Each corner of a small crane bridge needs a holder for one wheel, 160 a year in all. It bolts to the end of a 20 x 40 mm beam standing on edge. From the middle of that end face, two M5 threads lie 10 mm up and 10 mm down, and the rail's top is 24 mm down. The axle is 6 mm, crosswise, 24 mm out and 9 mm down. It turns in two flanged ball bearings, 6 x 13 x 5 mm, with flanges 15 mm across and about 1 mm thick. Retaining rings on the axle, 28.2 mm or more apart, keep the bearings in from outside. The wheel is 34 mm across its rib and 17.8 mm long over its hubs. A 10 mm rubber buffer must be able to touch the wheel's rim from the front. At two of the corners the holder's front must also push a limit switch's lever, and open the switch 1.5 mm before the wheel meets the buffer. The lever's tip stands about 12 mm above the beam's middle, and 11.4 to 15 mm to one side. The wheel carries up to 15 N, indoors.

Both bearing seats must line up, so the fork is milled from one block of 6061. It is 28 mm wide with an 18 mm gap, which leaves the wheel's hubs 0.1 mm a side.

Each 5 mm arm takes one bearing, pushed in from outside. A 1 mm counterbore sinks the flange almost flush, just inside the retaining ring. The seat is bored to 12.99 mm with a 0.3 mm lead-in.

The web is 6 mm thick, and the wheel's rib passes 1 mm from it, right beside the lower screw. A raised head would foul the wheel, so both M5 screws are countersunk, and a key reaches them through the open gap.

The arms end 41 mm out, level with the rib, so the buffer meets the wheel between them. An arm's end also pushes the switch's lever, so the arms must be neither shortened nor cut away at the top. The block is 40 mm tall like the beam, which keeps its underside 4 mm above the rail.

CAD program (FreeCAD, mm):

```python
"""Wheel fork."""

import FreeCAD as App
import Part
from FreeCAD import Vector

GRID = 20
HALF = GRID / 2
CLEAR = {2: 2.4, 3: 3.4, 4: 4.5, 5: 5.5, 8: 9}  # clearance holes, ISO 273 medium
TRUCK_Z = 24
BEARING_D = 13
BEARING_W = 5
FLANGE_T = 1
SEAT_D = BEARING_D - 0.01
FLANGE_SINK = 16
WHEEL_D = 30
RIB_H = 2
FORK_W, FORK_GAP, FORK_WEB, FORK_AXLE = 28, 18, 6, 24
FORK_L = FORK_AXLE + WHEEL_D / 2 + RIB_H
WHEEL_Z = WHEEL_D / 2
X, Y = Vector(1, 0, 0), Vector(0, 1, 0)

PAIR = (-HALF, HALF)
LEAD_IN = 0.3
SINK_HEAD = {3: 6.72, 5: 11.2}  # countersinks for ISO 10642 heads


def seat(d, deep, mouth, inward):
    """A reamed bore from its mouth inward, with a lead-in at its mouth."""
    bore = Part.makeCylinder(d / 2, deep, mouth, inward)
    return bore.fuse(Part.makeCone(d / 2 + LEAD_IN, d / 2, LEAD_IN, mouth, inward))


def make_wheel_fork():
    fork = Part.makeBox(FORK_L, FORK_W, 2 * GRID, Vector(0, -FORK_W / 2, -GRID))
    fork = fork.cut(Part.makeBox(FORK_L, FORK_GAP, 2 * GRID, Vector(FORK_WEB, -FORK_GAP / 2, -GRID)))
    for z in PAIR:
        r, head_r = CLEAR[5] / 2, SINK_HEAD[5] / 2
        fork = fork.cut(Part.makeCylinder(r, FORK_WEB, Vector(0, 0, z), X))
        fork = fork.cut(Part.makeCone(head_r, r, head_r - r, Vector(FORK_WEB, 0, z), -X))
    for side in (-1, 1):
        mouth = Vector(FORK_AXLE, side * (FORK_W / 2 - FLANGE_T), WHEEL_Z - TRUCK_Z)
        outward = Y * side
        # the bearings go in from outside, and end flush
        fork = fork.cut(Part.makeCylinder(FLANGE_SINK / 2, FLANGE_T, mouth, outward))
        fork = fork.cut(seat(SEAT_D, BEARING_W, mouth, -outward))
    return fork.removeSplitter()


result = make_wheel_fork()
Part.show(result)
```
